- Transmits a servo's output to a sheet-metal bracket and holds the bracket square to the shaft.
- Datum: the shaft's end. Its spline has 25 V teeth, 5.9 mm over and 5.3 mm at the root, 3.6 mm long, with an M3 thread inside. The case's nose, 12.2 mm across, lies 3.9 mm below the datum.
- Bracket: 2 mm thick, inner face 2.1 mm above the datum, with an 8 mm centre hole and four 2.6 mm holes on a 14 mm circle.
- The M3 centre screw's head, 5.5 mm across and 2 mm high, must not stand out of the bracket.
- 0.98 N m of torque in both directions; 0.3 N m of tilting moment, with knocks above that.
- Cheap to replace; 40,000 a year.

A machined metal horn would need its spline broached. Moulded in glass-filled nylon, the spline comes free, and it can be 0.03 mm tight so that it takes up play as it is pushed on. A funnel at its mouth leads it onto the shaft.

The disc is 21 mm across and 2.5 mm thick. Torque leaves through four 2.5 mm thread-forming screws, 0.98 N m / (4 × 7 mm) = 35 N each. They need more depth than the disc has, so each gets a 5 mm boss that lets it enter 5 mm deep. Ribs 3.5 mm wide tie the bosses to the 9 mm hub and stiffen the disc against tilting. The hub ends 0.3 mm above the case.

A 7.8 mm pilot, 1 mm high, finds the bracket's centre hole; the screws, with 0.05 mm a side in their holes, then fix its place. The centre screw bears on a 1 mm web in a 5.8 mm recess, and its head ends 1.1 mm below the bracket's outer face.

The part in build123d (millimetres):

```python
"""Horn. Round horn. z runs out along the shaft from the bottom face of the servo's case; the shaft's end, the brief's datum, lies at z = 42.9."""

from math import cos, pi, sin
from build123d import *

LEAD_IN = 0.3
BLEND_R = 0.3
SPLINE_TEETH, SPLINE_D, SPLINE_ROOT_D, SPLINE_LAND = 25, 5.9, 5.3, 0.08  # 25T standard servo spline, V serration
SPLINE_PRESS = 0.03
SPLINE_MOUTH_D = 6.2
SPLINE_Z = 39.3
SHAFT_TOP = 42.9
SHAFT_THREAD = 3
HORN_D, HORN_T, HORN_FACE, HORN_HUB_D = 21, 2.5, 45, 9
HORN_WEB, HORN_RECESS_D, HORN_PILOT_D, HORN_PILOT_H = 1, 5.8, 7.8, 1
HORN_BOSS_D, HORN_BOSS_L, HORN_RIB_T = 5, 5, 3.5
HORN_SCREW_PILOT = 2.1
PATTERN_PCD = 14
PATTERN = [(PATTERN_PCD / 2, 0), (0, PATTERN_PCD / 2), (-PATTERN_PCD / 2, 0), (0, -PATTERN_PCD / 2)]


def level(z):
    return Plane.XY.offset(z)


def serration(press=0):
    """The corners of the spline, made smaller across by the press."""
    corners = []
    for tooth in range(SPLINE_TEETH):
        for d, middle in ((SPLINE_D, tooth), (SPLINE_ROOT_D, tooth + 0.5)):
            for side in (-1, 1):
                angle = 2 * pi * middle / SPLINE_TEETH + side * SPLINE_LAND / d
                corners.append(((d - press) / 2 * cos(angle), (d - press) / 2 * sin(angle)))
    return corners


def splined(press=0):
    with BuildSketch(level(SPLINE_Z)) as outline:
        Polygon(*serration(press), align=None)
    return outline.sketch


def half_section(points):
    """A half section from (diameter, z) corners, to be revolved about z."""
    with BuildSketch(Plane.XZ) as section:
        with BuildLine():
            Polyline([(d / 2, z) for d, z in points], close=True)
        make_face()
    return section.sketch


def disc(z, d, *centres):
    with BuildSketch(level(z)) as discs:
        with Locations(*centres or [(0, 0)]):
            Circle(d / 2)
    return discs.sketch


seat_z = SHAFT_TOP + HORN_WEB
with BuildPart() as horn:
    extrude(disc(HORN_FACE, HORN_D), amount=-HORN_T)
    extrude(disc(HORN_FACE - HORN_T, HORN_HUB_D), amount=SPLINE_Z - HORN_FACE + HORN_T, taper=1)
    fillet(horn.edges().filter_by(GeomType.CIRCLE).filter_by(lambda edge: edge.radius < PATTERN_PCD / 2), BLEND_R)
    with BuildSketch(level(HORN_FACE - HORN_T)):
        with Locations(PATTERN):
            Circle(HORN_BOSS_D / 2)
        Rectangle(PATTERN_PCD, HORN_RIB_T)
        Rectangle(HORN_RIB_T, PATTERN_PCD)
    extrude(amount=HORN_T - HORN_BOSS_L)
    revolve(half_section([(0, HORN_FACE), (HORN_PILOT_D, HORN_FACE), (HORN_PILOT_D, HORN_FACE + HORN_PILOT_H - LEAD_IN), (HORN_PILOT_D - 2 * LEAD_IN, HORN_FACE + HORN_PILOT_H), (0, HORN_FACE + HORN_PILOT_H)]))
    # Splined socket, whose funnel takes the ends off its teeth
    extrude(splined(SPLINE_PRESS), amount=SHAFT_TOP - SPLINE_Z, mode=Mode.SUBTRACT)
    revolve(half_section([(0, SPLINE_Z), (SPLINE_MOUTH_D, SPLINE_Z), (0, SPLINE_Z + SPLINE_MOUTH_D / 2)]), mode=Mode.SUBTRACT)
    extrude(disc(SHAFT_TOP, SHAFT_THREAD + 0.2), amount=HORN_WEB, mode=Mode.SUBTRACT)
    extrude(disc(seat_z, HORN_RECESS_D), amount=HORN_T, mode=Mode.SUBTRACT)
    extrude(disc(HORN_FACE, HORN_SCREW_PILOT, *PATTERN), amount=-HORN_BOSS_L, mode=Mode.SUBTRACT)

result = horn.part
```
